A fan in the side wall of a lamp housing blows air along a flash lamp. Nobody may look through the fan at the arc. A flat baffle already hangs in front of the fan; this part gathers the air that comes round it and aims it at the lamp.

Datum: the fan's axis and the wall's inner face.

1. The fan is 120 mm square and 25 mm deep. Its lead leaves at mid-height on the rear side.
2. The baffle is 150 wide, 120 high and 1.5 mm thick, with its far face 38.5 mm from the wall.
3. Four M4 standoffs, 105 mm apart each way, end 50.5 mm from the wall.
4. A guide rail passes 77.5 mm below the axis. The lamp's live end is 62 mm from the wall.
5. About 50 m³/h must pass.
6. It sits beside a hot lamp. 150 a year.

The part is a shallow pan of 1.5 mm aluminium, 200 x 150 mm, laser cut, bent and powder coated black so that it swallows stray light. Its four sides reach back 51 mm and stop 1 mm short of the wall, so most of the air has to go through the mouth. The slit at the wall, the open corners and the notch come to about 15 cm², and about a quarter of the air slips out there: for 50 m³/h through the mouth the fan must move about 66.

Between baffle and pan there are 23.5 mm at the ends and 13.5 mm above and below. The pan's half height of 75 mm clears the guide rail by 2.5 mm.

The mouth is 140 x 100 mm, smaller than the baffle each way. Any ray that enters the mouth and misses the baffle is travelling outward and ends on the pan's side or on the wall beside the fan. The air enters through the 12 mm gap round the mouth's edge, 47 cm², at about 3 m/s.

The mouth has round ends. A rectangle of that size would leave 0.25 mm of metal at the screw holes; this leaves 9.5 mm. A notch 12 mm wide in the rear side lets the fan's lead out.

The part in OpenSCAD (millimetres):

```openscad
// Light trap. It gathers the air that comes round the baffle, and aims it at the lamp.
// The origin is on the fan's axis, in the pan's face toward the lamp, 52 mm from the wall. x points to the rear, y up, z to the lamp.

$fn = 96;
eps = 0.01;

T = 1.5;
CLEAR_4 = 4.5;  // clearance hole for M4
TRAP = [200, 150];
TRAP_MOUTH = [140, 100];
TRAP_NOTCH = [12, 20];
TRAP_STANDOFF = [7, 12];
FAN_T = 25;  // depth of the frame
FAN_P = 105;  // pitch of the four screw holes
RELIEF = 2.5 * T;  // corner relief between the flanges

TRAP_LEVELS = [for (k = [0:2]) FAN_T + k * (TRAP_STANDOFF[1] + T)];  // the faces of fan, baffle and trap, from the wall's inner face

function arc(centre, r, from, to, n = 24) =
    [for (i = [0:n]) let (a = from + (to - from) * i / n) centre + r * [cos(a), sin(a)]];

module slot(length, width) {
    hull()
        for (side = [-1, 1])
            translate([side * (length - width) / 2, 0])
                circle(d = width);
}

// The section of a bent sheet, with its outside corner at the origin.
module folded(leg) {
    bend = [2 * T, 2 * T];
    polygon(concat(
        [[0, leg]],
        arc(bend, 2 * T, 180, 270),
        [[3 * T, 0], [3 * T, T]],
        arc(bend, T, 270, 180),
        [[T, leg]]
    ));
}

// A square flange that hangs from the sheet's edge along y, with the sheet towards +x.
module flange(length, leg) {
    rotate([-90, 0, 0])
        linear_extrude(length, center = true)
            folded(leg);
}

// A sheet under z = 0, with flanges down all four sides.
module pan(width, height, leg) {
    translate([RELIEF - width / 2, RELIEF - height / 2, -T])
        cube([width - 2 * RELIEF, height - 2 * RELIEF, T]);
    for (a = [0, 180]) {
        rotate(a)
            translate([-width / 2, 0, 0])
                flange(height - 2 * RELIEF, leg);
        rotate(a + 90)
            translate([-height / 2, 0, 0])
                flange(width - 2 * RELIEF, leg);
    }
}

module trap() {
    width = TRAP_NOTCH[0];
    depth = TRAP_NOTCH[1];
    difference() {
        pan(TRAP[0], TRAP[1], TRAP_LEVELS[2] - 1);

        translate([0, 0, -T - eps])
            linear_extrude(T + 2 * eps) {
                slot(TRAP_MOUTH[0], TRAP_MOUTH[1]);
                for (x = [-1, 1], y = [-1, 1])
                    translate([x, y] * FAN_P / 2)
                        circle(d = CLEAR_4);
            }

        // for the fan's lead
        translate([TRAP[0] / 2 - T - eps, 0, -TRAP_LEVELS[2]])
            rotate([90, 0, 90])
                linear_extrude(T + 2 * eps)
                    rotate(90)
                        slot(2 * depth, width);
    }
}

trap();
```
